This cover closes the right half of a surgical arm's elbow, and meets a left half at the mid-plane. Staff also steer the arm by it, with a whole gloved hand. The datum is the elbow's axis at the mid-plane, with the forearm pointing forward. An M5 thread on the axis ends at a pulley's face 72 mm out; the pulley is 112 mm across. A 6 mm pin stands 56 mm forward and 52 mm down, and ends 70 mm out. A motor inside reaches 154 mm down, and a cable wheel in front of it 160 mm. The forearm turns about an axis 74 mm down and sweeps 91 mm across where it leaves the elbow, and its own cover starts 135 mm forward. The upper arm's cover surrounds the axis with an opening of 71 mm radius. Two rubber bellows close the gaps to the upper arm's cover. The one in the crook of the elbow is glued to this cover's edge. The outer one runs in under this cover and is glued there, at a plane through the elbow's axis that falls 36° toward the rear. The surface is wiped with disinfectant and draped in use; 300 are needed a year.

A doubly curved shell with a grip, 300 times a year and with close seams, is a moulding. PC-ABS stands knocks, and 3 mm of wall carries the shape without a frame.

The flank lies 78 mm out, which leaves 3 mm inside to the pulley. A short boss bridges that gap, and one M5 screw on the axis holds the cover. A second boss takes the pin and stops the cover from turning. Its drafted bore closes to 6.1 mm at the pin's end.

For the hand, half of a hollow loop grows out of the shell below the elbow, about 38 x 28 mm in section when closed. Three bosses with 2.3 mm pilot holes take the screws that join the halves there.

A round cheek of 70 mm radius turns inside the upper arm's opening with 1 mm to spare. The end wall has a 98 mm opening for the forearm, and a drafted rib inside meets the outer bellows. Where the openings reach the seam, the walls leave it at 3° or more, so the mould can shut there at a slant.

The part in build123d (millimetres):

```python
"""Right elbow cover."""

import functools
import math
from bisect import bisect
from types import SimpleNamespace
from build123d import *

ELBOW_OFFSET = 74
THREADS = {2.5: (0.45, 2.9, 5, 4.5, 2), 3: (0.5, 3.4, 6.5, 5.5, 2.5), 4: (0.7, 4.5, 8, 7, 3), 5: (0.8, 5.5, 10, 8.5, 4), 6: (1, 6.6, 11, 10, 5),
           8: (1.25, 9, 15, 13, 6), 10: (1.5, 11, 18, 16, 8), 12: (1.75, 13.5, 20, 18, 10)}


def polar(radius, angle, centre=(0, 0)):
    return centre[0] + radius * math.cos(math.radians(angle)), centre[1] + radius * math.sin(math.radians(angle))


def outline(*corners):
    """A face through (a, b) or (a, b, radius) corners."""
    face = Face(Wire.make_polygon([Vector(c[0], c[1]) for c in corners]))
    for c in (c for c in corners if len(c) > 2):
        face = face.fillet_2d(c[2], [face.vertices().sort_by_distance((c[0], c[1], 0))[0]])
    return face if face.normal_at().Z > 0 else -face


def slab(face, axis, start, end, mode=Mode.ADD):
    """Extrudes a face along an axis; its coordinates are the two other ones in order."""
    plane, sign = {"x": (Plane.YZ, 1), "y": (Plane.XZ, -1), "z": (Plane.XY, 1)}[axis]
    extrude(face.moved(Location(plane.offset(sign * start))), abs(end - start), dir=plane.z_dir * math.copysign(1, sign * (end - start)), mode=mode)


def oblong(a0, a1, b0, b1, radius=0):
    return outline(*((a, b, radius)[:3 if radius else 2] for a, b in ((a0, b0), (a1, b0), (a1, b1), (a0, b1))))


def disc(diameter, centre=(0, 0)):
    return Face(Wire.make_circle(diameter / 2)).moved(Pos(*centre))


FORK_X = (38, 52)
SHAFT_HEAD = 4
J4_PULLEY_Z = (4, 20)
J5_AXIS = (0, -ELBOW_OFFSET)
ELBOW_PEG = (56, -52)


def smooth(rows, x):
    """The row at x, on curves that pass through the given rows and never overshoot them."""
    k = min(max(bisect([r[0] for r in rows], x) - 1, 0), len(rows) - 2)
    rate = lambda i, c: (rows[i + 1][c] - rows[i][c]) / (rows[i + 1][0] - rows[i][0])

    def slope(i, c):
        p, q = rate(max(i - 1, 0), c), rate(min(i, len(rows) - 2), c)
        return 2 * p * q / (p + q) if p * q > 0 else 0

    h = rows[k + 1][0] - rows[k][0]
    t = (x - rows[k][0]) / h
    return [(1 + 2 * t) * (1 - t) ** 2 * rows[k][c] + t * (1 - t) ** 2 * h * slope(k, c) + t * t * (3 - 2 * t) * rows[k + 1][c] + t * t * (t - 1) * h * slope(k + 1, c) for c in range(1, len(rows[0]))]


def fair(point, t):
    """The fair curve (a cubic B-spline) that follows the corners point(0), point(1), ... at t."""
    k = math.floor(t)
    f = t - k
    weights = ((1 - f) ** 3, 3 * f**3 - 6 * f * f + 4, -3 * f**3 + 3 * f * f + 3 * f + 1, f**3)
    corners = [point(k + i - 1) for i in range(4)]
    return tuple(sum(w * c[n] for w, c in zip(weights, corners)) / 6 for n in range(len(corners[0])))


def ring(points):
    return Wire([Edge.make_spline([Vector(p) for p in points], periodic=True, parameters=list(range(len(points) + 1)))])


def prism(face, axis, start=-700, end=1500):
    with BuildPart(mode=Mode.PRIVATE) as bar:
        slab(face, axis, start, end)
    return bar.part


def tapered(first, last, axis, start, end):
    """The body between two like outlines across an axis."""
    plane, sign = {"x": (Plane.YZ, 1), "y": (Plane.XZ, -1), "z": (Plane.XY, 1)}[axis]
    return Solid.make_loft([face.outer_wire().moved(Location(plane.offset(sign * level))) for face, level in ((first, start), (last, end))], ruled=True)


def mirrored(piece):
    with BuildPart() as other:
        add(mirror(piece, Plane.YZ, mode=Mode.PRIVATE))
    return other.part


DRAFT = math.tan(math.radians(1))
RIM_NOSE = 0.5
COVER, COVER_CORNER, COVER_ROOT = 3, 1.5, 0.8  # the wall; radii inside its corners and at the roots of ribs and bosses
SEAM_LEAN = 3  # degrees with which a half leaves the parting, so that its mould shuts at a slant in the openings


def pillow(rim, flat, width, depth=0, flare=0):
    """A half body that swells from the outline rim (y, z) at x = 0 to the flat face at x = width. flare: how much wider it is at the parting itself."""
    count, rings, start = len(rim), [], math.sin(math.radians(2))
    along = lambda corners, t: Vector(0, *fair(lambda k: corners[k % count], t))
    for step in range(11):
        lean = math.radians(2 + 8.4 * step)
        x, points = (width - depth) * (math.sin(lean) - start) / (1 - start), []
        for t in (k / 2 for k in range(2 * count)):
            inward = Vector(1, 0, 0).cross(along(rim, t + 0.01) - along(rim, t - 0.01)).normalized()
            points.append(along(flat, t) + (along(rim, t) + inward * (depth - flare * (step == 0)) - along(flat, t)) * math.cos(lean) + Vector(x, 0, 0))
        rings.append(ring(points))
    return Solid.make_loft(rings)


def half_ring(points, spacing=None):
    return Wire([Edge.make_spline(points, parameters=spacing or list(range(len(points)))), Edge.make_line(points[-1], points[0])])


def peg(at, diameter, start, end, draft=DRAFT):
    """A drafted round along x that has this diameter at start, and grows toward end."""
    return Solid.make_cone(diameter / 2, diameter / 2 + abs(end - start) * draft, abs(end - start), Plane((start, *at), z_dir=(end - start, 0, 0)))


def trim(corners, reach=320):
    """An opening along x whose edges lean toward the core; its corners go anticlockwise."""
    points, leaning = [Vector(c[0], c[1]) for c in corners], []
    for a, b, c, corner in zip(points[-1:] + points, points, points[1:] + points[:1], corners):
        u, v = (Vector(0, 0, 1).cross(way).normalized() for way in (b - a, c - b))
        inward = b + (u + v) * (reach * DRAFT / (1 + u.dot(v)))
        leaning.append((inward.X, inward.Y, *(r - math.copysign(reach * DRAFT, u.cross(v).Z) for r in corner[2:])))
    return tapered(outline(*corners), outline(*leaning), "x", -1, reach - 1)


def blended(made, first, second, radius, where=lambda edge: True):
    """What is made of two bodies, with a radius where their skins meet."""
    made = made.solid()
    return made.fillet(radius, [e for e in new_edges(first, second, combined=made) if (e @ 0.5).X > 0.5 and where(e)])


def cover_parts(outer, room, openings=(), bosses=(), lugs=(), sunk=(), cored=(), slanted=None):
    """lugs stand outside and bosses inside; sunk holes open to the outside and cored ones to the inside. slanted: an opening that cuts the wall at a slant, and leaves it a round nose."""
    for boss in bosses:
        room = blended(room - boss, room, boss, COVER_ROOT)
    if slanted:
        room = blended(room + slanted, room, slanted, RIM_NOSE, lambda edge: edge.geom_type == GeomType.BSPLINE and edge.length > 50)
    return SimpleNamespace(outer=outer, room=room, openings=list(openings), lugs=list(lugs), sunk=list(sunk), cored=list(cored))


def seam_screw(at, side, top):
    """Holes for a tapping screw across the parting: its well in one half (side 1), its pilot in the other."""
    return ([peg(at, 6.2, COVER, top), peg(at, 3.2, -1, COVER + 1)], []) if side > 0 else ([], [peg(at, 2.3, 8.5, -1)])


CHEEK = 70
ELBOW_EDGES = (-8, 204)
ELBOW_HALF = 78
ELBOW_END = 132
ELBOW_PORT = (119, -23)
ELBOW_RIM = [(-86, -22), (-87, -86), (-52, -165), (25, -176), (104, -170), (151, -142), (168, -78), (150, -26), (112, -12), (92, 38), (42, 92), (-38, 90), (-84, 42)]
ELBOW_FLAT = [(-76, -18), (-56, -58), (-28, -80), (5, -86), (25, -82), (38, -74), (48, -64), (60, -48), (76, -20), (76, 30), (36, 78), (-32, 77), (-73, 35)]
ELBOW_FLARE = 0.4  # gives the steep rear wall its lean at the parting
HANDLE = [(-50, -70, 22, 28), (-112, -80, 20, 22), (-150, -120, 17, 19), (-138, -178, 14, 19), (-96, -214, 14, 19), (-42, -228, 14, 19), (14, -218, 16, 20), (50, -184, 36, 27), (62, -120, 64, 44)]
HANDLE_SCREWS = [HANDLE[2][:2], (-62, -225), (62, -184)]
BULKHEADS, BULKHEAD = (219, 216), (76, 112, 1.2)  # the ribs for the outer bellows, inside the upper arm's and the elbow's covers; their radii, and their thickness at the parting


def wedge(first, last, radius, centre=(0, 0)):
    """Corners of the sector between two angles, anticlockwise."""
    return [centre, *(polar(radius, first + (last - first) * k / 4, centre) for k in range(5))]


def bulkhead(angle, side, centre=(0, 0)):
    """A drafted rib across a cover, on this side of a ray from the elbow's axis."""
    (inner, outer, thick), high = BULKHEAD, 90
    rib = lambda more: Pos(*centre) * Rot(0, 0, angle) * oblong(inner - more, outer + more, *sorted((-side * more, side * (thick + more))))
    return tapered(rib(0), rib(high * DRAFT), "x", 0, high)


def handle_body(depth):
    at, wires = lambda t: smooth([(k, *row) for k, row in enumerate(HANDLE)], t), []
    for t in (k / 2 for k in range(2 * len(HANDLE) - 1)):
        (y, z, deep, half), a, b = at(t), at(t - 0.3), at(t + 0.3)
        across, turns = Vector(0, b[1] - a[1], a[0] - b[0]).normalized(), [math.pi * j / 8 for j in range(9)]
        wires.append(half_ring([Vector(round((half - depth) * math.sin(turn), 9), y, z) + across * (deep - depth) * math.cos(turn) * (1 - 0.04 * math.sin(turn)) for turn in turns]))
    return Solid.make_loft(wires)


@functools.cache
def elbow_body(depth):
    end = ELBOW_END - depth
    whole, loop = pillow(ELBOW_RIM, ELBOW_FLAT, ELBOW_HALF, depth, ELBOW_FLARE), handle_body(depth)
    face = trim([(end, -200), (250, -200), (250, 120), (end, 120)], 110).moved(Rot(0, 0, -1 - SEAM_LEAN) * Pos(-14, 0, 0))
    if depth:
        return blended(whole - face, whole, face, COVER_CORNER) + loop
    return blended(whole - face + loop, whole - face, loop, COVER_CORNER)


ELBOW_FEET = {1: FORK_X[1] + J4_PULLEY_Z[1], -1: FORK_X[1] + SHAFT_HEAD}  # where the boss on the axis stands: on the pulley in the right half, on the elbow shaft's head in the left


def elbow_parts(side):
    holes = [seam_screw(at, -side, 40) for at in HANDLE_SCREWS]
    cheek = [prism(disc(2 * CHEEK), "x", ELBOW_HALF - COVER - 0.5, 110), peg((0, 0), 14, 40, 90)]  # with its boss, it stays whole in the opening
    return cover_parts(elbow_body(0), elbow_body(COVER),
                       [prism(disc(98, J5_AXIS), "y", ELBOW_END - 9, 150)],
                       [peg((0, 0), 10, ELBOW_FEET[side], 90), peg(ELBOW_PEG, 10.5, FORK_X[1] + 6, 90) - peg(ELBOW_PEG, 5.4, 91, FORK_X[1]), bulkhead(BULKHEADS[1], 1),
                        *(peg(at, 6 if side > 0 else 10, 0, 40) for at in HANDLE_SCREWS)],
                       sunk=[peg((0, 0), THREADS[5][1], ELBOW_FEET[side] - 1, 90), *[peg(ELBOW_PORT, 3.7, 12, 80, math.radians(SEAM_LEAN))] * (side < 0), *(h for sunk, _ in holes for h in sunk)],
                       cored=[h for _, cored in holes for h in cored], slanted=trim(wedge(*ELBOW_EDGES, 170), 100) - cheek)


parts = elbow_parts(1)
side = 1

with BuildPart() as half:
    add([parts.outer, *parts.lugs])
    add(parts.room, mode=Mode.SUBTRACT)
    for cutter in parts.openings + parts.sunk + parts.cored:
        add(cutter, mode=Mode.SUBTRACT)

result = half.part if side > 0 else mirrored(half.part)
```
